Two like pieces, 800 a year in all, surround the turning bell of a small outrunner and make it a combat robot's weapon, at up to 9,240 rpm and with 0.086 N·m of drive. Along the shaft from the motor's mounting face, the fixed base ends at 5.2 mm, the 27.9 mm bell runs from 5.5 to 20.4 mm, and a fixed bearing begins at 24.6 mm; nothing may pass a radius of 30 mm. Each piece carries one steel tooth, 5 mm thick, 16.5 mm wide and 9.9 mm high, on two 8-32 × 3/4 in screws that lie 8.5 mm apart and 18 mm from the axis, 3.8 mm above the tooth's foot, and take 0.5 N·m.

The tooth screws can also do the clamping. Each passes through tooth and lug and runs 7.6 mm into the other half's thread, so four screws hold both teeth and grip the bell. A 0.8 mm gap at the parting lets the halves close on it. Friction drives the drum and lets it slip in a very hard hit.

Each screw pulls about 0.5 / (0.2 × 0.00417) = 600 N. The two act 5.2 mm from the middle of the lug's neck, which is 3.2 mm thick and 16.5 mm wide: 1,200 × 5.2 / 28 mm³ is about 220 MPa. That leaves 6061 little for the blows, so the part is 7075-T6, with a 1.5 mm radius at the root.

A lip of 25 mm bore stops on the bell's end and holds the drum 0.5 mm off the fixed base. The back is rounded and stays well inside the tooth's path. It is milled from bar and anodised.

The model, in build123d:

```python
"""Drum half. z runs along the shaft, away from the motor's mounting face; z = 0 is the drum's near end, 5.7 mm from that face."""

from build123d import *

UNC_8 = (4.17, 0.794, 7.8, 2.2, 2.38)
CLEAR_8 = 4.4
BELL_D = 27.9
BELL_END = 20.4
DRUM_W = 16.5
DRUM_START = 5.7
LIP_D, LIP_Z = 25, BELL_END - DRUM_START  # the lip that stops on the bell's end and keeps the drum off the motor's base
SPLIT, CLAMP_GAP = 3, 0.8  # the parting's step from the axis
SEAT, SHELF, LUG = 9, 13.9, 21.5  # the tooth's seat along the screws; its shelf and the lugs across them
ROOT_R = 1.5  # between seat and shelf, where the lug's neck is 3.2 thick
DRUM_BACK = [((14.3, SHELF), 0), ((17.6, -3.3), 5), ((8.6, -21), 16)]  # corners and their radii
DRUM_SCREW_R, DRUM_SCREW_PITCH = 18, 8.5
DRUM_SCREW_Z = [(DRUM_W + side * DRUM_SCREW_PITCH) / 2 for side in (-1, 1)]
BOTTOM = (Align.CENTER, Align.CENTER, Align.MIN)


def drum_outline():
    """One half, with x along its screws and the tooth toward +y."""
    near, far = SPLIT + CLAMP_GAP / 2, -SPLIT + CLAMP_GAP / 2
    with BuildSketch(mode=Mode.PRIVATE) as outline:
        Polygon((near, LUG), (near, 0), (far, 0), (far, -LUG), *[corner for corner, _ in reversed(DRUM_BACK)], (SEAT, SHELF), (SEAT, LUG), align=None)
        for corner, radius in DRUM_BACK:
            if radius:
                fillet(outline.vertices().sort_by_distance(corner)[0], radius)
        Circle(LIP_D / 2, mode=Mode.SUBTRACT)
    return outline.face()


with BuildPart() as half:
    with BuildSketch():
        add(drum_outline())
    extrude(amount=DRUM_W)
    fillet(half.edges().filter_by(Axis.Z).sort_by_distance((SEAT, SHELF, 0))[0], ROOT_R)
    Cylinder(BELL_D / 2, LIP_Z, align=BOTTOM, mode=Mode.SUBTRACT)
    with BuildSketch(Plane.YZ):
        with Locations(*[(DRUM_SCREW_R, z) for z in DRUM_SCREW_Z]):
            Circle(CLEAR_8 / 2)
        with Locations(*[(-DRUM_SCREW_R, z) for z in DRUM_SCREW_Z]):
            Circle(UNC_8[0] / 2)
    extrude(amount=LUG, both=True, mode=Mode.SUBTRACT)

result = half.part
```
